Hair wound up by a robot vacuum's side brush creeps along the shaft and into the gearbox. A washer is wanted between brush and chassis to stop it.

- The shaft is 5.75 mm in diameter here and turns at 150 rpm.
- The washer lies on a flat seat 15.3 mm across. The seat stands in a sloping dish: on the side toward the robot's middle the dish rises above the seat from 6.3 mm off the shaft's axis, and by 0.2 mm at 7.25 mm. In the seat is an 11.4 mm hole, nearly filled by the gearbox's neck, with a 0.2 mm gap round it that should be covered too.
- The brush hub turns 1.1 mm from the seat and must not be braked. The shaft's end play lets this space vary from 0.95 to 1.2 mm. Only the hub's boss, 9 mm across, faces the washer; round the boss the hub is hollow. The brush is driven with 35 mN m.
- The owner pulls the brush off by hand to clean it, so the washer must go on and come off without tools.
- Two are needed per robot, 200,000 a year.

Felt suits this job: it catches hair and fine dust, and it does no harm if the hub rubs on it. It is cut from 1 mm sheet with a steel-rule die, which needs nothing more than a plain ring.

The thickness comes from the 1.1 mm space. At 1 mm the felt nearly fills it and leaves 0.1 mm. The shaft's end play can use that up, and the hub then rubs on the felt. With sheet no thicker than 1.2 mm it rubs only as hard as the floor pushes the brush up. Even 1 N would cost no more than 1 N x 0.3 x 4.5 mm = 1.4 mN m, 4% of the drive's torque, so the hub is not braked.

The hole is 5.5 mm, 0.25 mm smaller than the shaft, so that the felt touches the shaft all round. A 6 mm hole would drop over by hand, but it would stand about 0.12 mm clear all round and not hold back hair, which is only 0.05 to 0.1 mm thick. Soft felt still goes on and comes off by hand. If it presses on the shaft with 0.05 N/mm² over 16 mm², it drags with 0.8 N x 0.3 x 2.9 mm = 0.7 mN m, another 2% of the drive's torque. The outside is 14.5 mm. That covers the 11.4 mm hole by 1.5 mm all round, gap included, and stays within the seat's 15.3 mm. Where the dish rises above the seat, it bends the felt's edge up by 0.2 mm, into the hollow of the hub, where nothing rubs. Nothing fixes the washer; the brush keeps it in place.

The part in CadQuery (millimetres):

```python
"""Felt washer."""

import cadquery as cq

result = (
    cq.Workplane("XY")
    .circle(14.5 / 2)
    .circle(5.5 / 2)  # touches the 5.75 shaft all round, to keep hair out
    .extrude(1)
)
```
